Design the link between a motor shaft and the disc of its holding brake.

- The shaft's seat is 22.04 mm in diameter and 10 mm long, behind a 25 mm shoulder. Its first 1.6 mm, next to the shoulder, are a run-out groove 0.3 mm deep. There is no keyway.
- The disc is a 4 mm thick, brittle resin lining. Measured from the shoulder, it lies between 3.0 and 7.2 mm and must slide freely by 0.2 mm. Its bore will be made to suit this part.
- A ring with a 32.5 mm bore surrounds the part from 7.0 mm on. It does not turn, but moves 0.2 mm away from the shoulder when the brake releases.
- The brake slips at about 7.5 N m; that is the highest torque.
- The disc is already in the brake when the shaft, with this part on it, is pushed in; the end away from the shoulder enters first.
- Up to 6,000 rpm, dry, 10,000 a year.

A brittle disc wants its torque spread over many flanks, so I give the hub sixteen tapered teeth, from 13.5 to 15.5 mm radius. At 7.5 N m each takes about 32 N if they share evenly. The tips stay 0.75 mm inside the surrounding ring.

Cutting sixteen teeth in each of 10,000 hubs is slow; a powder press forms them all in one stroke, so the hub is sintered steel. Each tooth end has a 1 mm lead-in, at both ends, so the hub centres itself in the disc whichever way round it was pressed on. It does not line the teeth up: the shaft must be turned gently, by up to one pitch of 22.5°, until they mesh, and only then pushed home, or the teeth bear on the brittle disc. A narrow flat beside the chamfer gives the punch a rim that does not chip.

The bore is ground to 22.00 mm and pressed on with 0.04 mm of interference. I reckon that grips to about 30 N m, four times the slip torque, so no key is needed. The wall under the teeth is 2.5 mm.

CAD program (build123d, mm):

```python
"""Brake hub. The teeth are chamfered at both ends, down to a land for the punch's rim."""

from build123d import *

SPLINES = 16
SPLINE_R = (13.5, 15.5)
SPLINE_W = (3.0, 2.0)
HUB_BORE = 22
HUB_L = 10
HUB_LEAD_IN = 1
CUT = Mode.SUBTRACT


def outline(points):
    """A face through (x, y) or (x, y, corner radius)."""
    face = Face(Wire.make_polygon([p[:2] for p in points]))
    if face.normal_at().Z < 0:
        face = Face(Wire.make_polygon([p[:2] for p in points[::-1]]))
    for radius in {p[2] for p in points if len(p) == 3}:
        places = [Vector(p[:2]) for p in points if p[2:] == (radius,)]
        face = face.fillet_2d(radius, [v for v in face.vertices() if any((v.center() - p).length < 1e-6 for p in places)])
    return face


def half_section(points):
    """The same through (r, z), to be revolved about Z."""
    return Plane.XZ * outline(points)


def bored(contour):
    """What a boring bar takes out along a contour."""
    return half_section([(0, contour[0][1]), *contour, (0, contour[-1][1])])


def spline(radial=0, flank=0):
    taper = (SPLINE_W[0] - SPLINE_W[1]) / 2 / (SPLINE_R[1] - SPLINE_R[0])
    root, tip = [(r + radial, w / 2 - radial * taper + flank) for r, w in zip(SPLINE_R, SPLINE_W)]
    points = []
    for k in range(SPLINES):
        for x, y in ((root[0], -root[1]), (tip[0], -tip[1]), tip, root):
            p = Vector(x, y).rotate(Axis.Z, 360 / SPLINES * k)
            points.append((p.X, p.Y, 0.3))
    return outline(points)


land = SPLINE_R[1] - 0.25
with BuildPart() as hub:
    extrude(spline(), HUB_L)
    for end, inward in ((0, HUB_LEAD_IN), (HUB_L, HUB_L - HUB_LEAD_IN)):
        revolve(half_section([(land - 1.2 * HUB_LEAD_IN, end), (land, inward), (land + 1, inward), (land + 1, end)]), Axis.Z, mode=CUT)
    revolve(bored([(HUB_BORE / 2 + 0.5, 0), (HUB_BORE / 2, 0.5), (HUB_BORE / 2, HUB_L - 0.5), (HUB_BORE / 2 + 0.5, HUB_L)]), Axis.Z, mode=CUT)

result = hub.part
```
